Insulating cover round a battery stack's M10 terminal. It stays on while the nut is turned. Datum in mm: stud axis x = y = 0; face of the steel bracket z = 0, forward positive.

- The bracket, 52 high, leaves toward +x, with M4 nuts at (42.5, ±10) for the cover. From x 33.5 on it is 78 high, and heads of M6 screws, 10 wide and 6 high, stand on it at (42.5, ±29.5).
- The stack's face is at z −11; a 40 high steel band stands 1.3 out of it at stud height.
- A 50 wide lead comes from behind at y 39 to 42, then down to the stud, its face at z 40. The stud ends at z 59. Every second cover is mounted turned half round the stud's axis; there the lead comes at y −42 to −39.
- A cable lug or braid, up to 28 wide, leaves toward −x.
- A socket for the nut and its 23 washer enters from the front. A clear sheet closes that opening with M4 screws at (0, ±31).
- Free room: to z 78, where a thin lead runs along the cabinet's flap, and to x −35.
- 58 V, up to 70 °C, flame-retardant; 20,000 a year.

A deep box with openings on several sides suits moulding at 20,000 a year. PA6 with 30 % glass, V0 grade, insulates, resists flame and stays stiff at 70 °C.

The box is 63 wide and 93 high, with 2 mm walls. The height comes from the lead, whose top at y 42 must pass under the upper wall. A cover that is turned half round needs the same room at its other end. From the stack's face at z −11 it reaches z 62, 3 mm past the stud's tip, so the clear sheet lies flat over it.

The front window is about 41 x 41 mm, enough for a socket over the 23 mm washer. A 30 mm way runs from it through the −x wall for the lug. Notches in the rim pass the bracket and the band with about 1.5 mm to spare. Two ears, 2.5 mm thick, reach the bracket's nuts. Bosses at (0, ±31) have 5 mm holes for heat-set inserts.

All walls have 1 degree of draft, so the box parts at its rim.

CAD program (FreeCAD, mm):

```python
"""Terminal shroud."""

import math
import FreeCAD as App
import Part
from FreeCAD import Vector

STACK_Y = 21
CELLS = 8
CELL_T = 59
PAD_T = 2
BOARD_T = 1
CELL_PITCH = CELL_T + PAD_T
CELL_X = [(k - (CELLS - 1) / 2) * CELL_PITCH for k in range(CELLS)]
CELLS_END = CELL_X[-1] + CELL_T / 2
PLATE_X = CELLS_END + PAD_T + BOARD_T
PLATE_L = 420
PLATE_LINE = 10  # from the inner face to the line of all its screws
BAND_W = 40
BAND_T = 0.8
LINK_T = 3
BRACKET_T, SPACER_L, POST_WASHER = 3, 8, 2  # the bracket, its distance from the stack's face, and the washer under the insulating post that carries the lead
SHORT_POST_H = 35
TERMINAL_X = CELL_X[-1]
STACK_FRONT = STACK_Y - PLATE_L / 2
BRACKET_Y = STACK_FRONT - SPACER_L - BRACKET_T
BRACKET_REACH = PLATE_X + PLATE_LINE - TERMINAL_X
BRACKET_H = 52
POST_Y = BRACKET_Y - SHORT_POST_H
LEAD_Y = POST_Y - POST_WASHER - LINK_T
SHROUD_X, SHROUD_H, SHROUD_WALL, SHROUD_R = 31.5, 93, 2, 5
SHROUD_RIM, SHROUD_FRONT, SHROUD_PLAY = -SPACER_L - BRACKET_T, 62, 1  # from the bracket's face
WINDOW_W, WAY_W, WAY_UNDER = 40, 30, 2  # opening for the stud; way of a lug, and its floor below the palm
EAR_W, EAR_T, SHROUD_EARS = 14, 2.5, [(BRACKET_REACH, -10), (BRACKET_REACH, 10)]
INSERT_D = 5
INSERT_HOLE_L = 8
BOSS_D = 9
BOSS_L = 10
SHIELD_INSET = 2.5
SHIELD_SCREW_Y = 31
SHIELD_SCREWS = [(0, s * SHIELD_SCREW_Y) for s in (-1, 1)]
CLEAR = {3: 3.4, 4: 4.5, 5: 5.5, 6: 6.6, 8: 9, 10: 11}
DRAFT = 1
SHUT_OFF = 3
ROOT_R = 0.6


def patch(x0, x1, y0, y1):
    """The corners of a rectangle between its edges."""
    return [(x0, y0), (x1, y0), (x1, y1), (x0, y1)]


def outline(points, z, r=0, grow=0):
    """A counterclockwise, right-angled outline with corners of radius r, offset outwards by grow."""
    points = [Vector(x, y, z) for x, y in points]
    corners = []
    for k, p in enumerate(points):
        u = (p - points[k - 1]).normalize()
        w = (points[(k + 1) % len(points)] - p).normalize()
        turn = u.cross(w).z  # 1 at an outer corner, -1 at an inner one
        radius = r + turn * grow if r else 0
        c = p + (u - w) * (turn * grow)
        corners.append((c - u * radius, c + (w - u) * (radius * (1 - math.sqrt(0.5))), c + w * radius))
    edges = []
    for k, (start, middle, end) in enumerate(corners):
        edges.append(Part.LineSegment(corners[k - 1][2], start).toShape())
        if r:
            edges.append(Part.Arc(start, middle, end).toShape())
    return Part.Wire(edges)


def drafted(points, z0, z1, taper, r=0):
    """A prism from z0 up to z1 that narrows by the taper."""
    grow = -(z1 - z0) * math.tan(math.radians(taper))
    return Part.makeLoft([outline(points, z0, r), outline(points, z1, r, grow)], True, True)


def tub(inset=0):
    """A drafted box from its rim to its front, or, with a wall's inset, the room in it."""
    x, y, front = SHROUD_X - inset, SHROUD_H / 2 - inset, SHROUD_FRONT - inset
    box = drafted(patch(-x, x, -y, y), SHROUD_RIM, front, DRAFT, SHROUD_R - inset)
    edges = [e for e in box.Edges if abs(e.CenterOfMass.z - front) < 0.01]
    return box.makeFillet(2 * ROOT_R if inset else SHIELD_INSET, edges)


def ear(x, y):
    """An ear round its screw, from the middle of the shroud."""
    r = EAR_W / 2
    sides = Part.makePolygon([Vector(x, y + r, 0), Vector(0, y + r, 0), Vector(0, y - r, 0), Vector(x, y - r, 0)])
    end = Part.Arc(Vector(x, y - r, 0), Vector(x + r, y, 0), Vector(x, y + r, 0)).toShape()
    return Part.Face(Part.Wire(sides.Edges + [end])).extrude(Vector(0, 0, EAR_T))


def shroud_room():
    """What is hollowed out from behind: the inside, and the notches for bracket and band."""
    neck, band = (size / 2 + 2 * SHROUD_PLAY for size in (BRACKET_H, BAND_W))
    return [
        tub(SHROUD_WALL),
        drafted(patch(0, BRACKET_REACH + EAR_W, -neck, neck), SHROUD_RIM, 0, SHUT_OFF),
        drafted(patch(-SHROUD_X - EAR_W, 0, -band, band), SHROUD_RIM, SHROUD_RIM + BAND_T + 2 * SHROUD_PLAY, SHUT_OFF),
    ]


def shroud_ways():
    """What is opened from the front: the window over the stud, the way of the lug or braid, and the inserts' holes."""
    floor = BRACKET_Y - LEAD_Y - WAY_UNDER
    window, way, end = WINDOW_W / 2, WAY_W / 2, -SHROUD_H * 0.6
    plan = [
        (window, -window), (window, window), (-window, window), (-window, way),
        (end, way), (end, -way), (-window, -way), (-window, -window),
    ]
    ways = [drafted(plan, floor, SHROUD_FRONT, -DRAFT, SHROUD_WALL)]
    for x, y in SHIELD_SCREWS:
        ways.append(Part.makeCylinder(INSERT_D / 2, INSERT_HOLE_L, Vector(x, y, SHROUD_FRONT - INSERT_HOLE_L)))
    return ways


box = tub().multiFuse([ear(x, y) for x, y in SHROUD_EARS]).removeSplitter()
# the ears' roots on the wall
roots = [e for e in box.Edges if abs(e.CenterOfMass.z - EAR_T) < 0.1 and e.CenterOfMass.x < SHROUD_X]
box = box.makeFillet(2 * ROOT_R, roots)
box = box.cut([Part.makeCylinder(CLEAR[4] / 2, EAR_T, Vector(x, y, 0)) for x, y in SHROUD_EARS])
box = box.cut(shroud_room()).removeSplitter()

boss_end = BOSS_D / 2 - BOSS_L * math.tan(math.radians(DRAFT))
bosses = [
    Part.makeCone(BOSS_D / 2, boss_end, BOSS_L, Vector(x, y, SHROUD_FRONT), Vector(0, 0, -1))
    for x, y in SHIELD_SCREWS
]
box = box.multiFuse(bosses).removeSplitter()
# the full circles where the bosses meet the front wall
roots = [
    e for e in box.Edges
    if abs(e.CenterOfMass.z - (SHROUD_FRONT - SHROUD_WALL)) < 0.1 and len(e.Vertexes) == 1
]
box = box.makeFillet(ROOT_R, roots)
box = box.cut(shroud_ways()).removeSplitter()

result = box
Part.show(result)
```
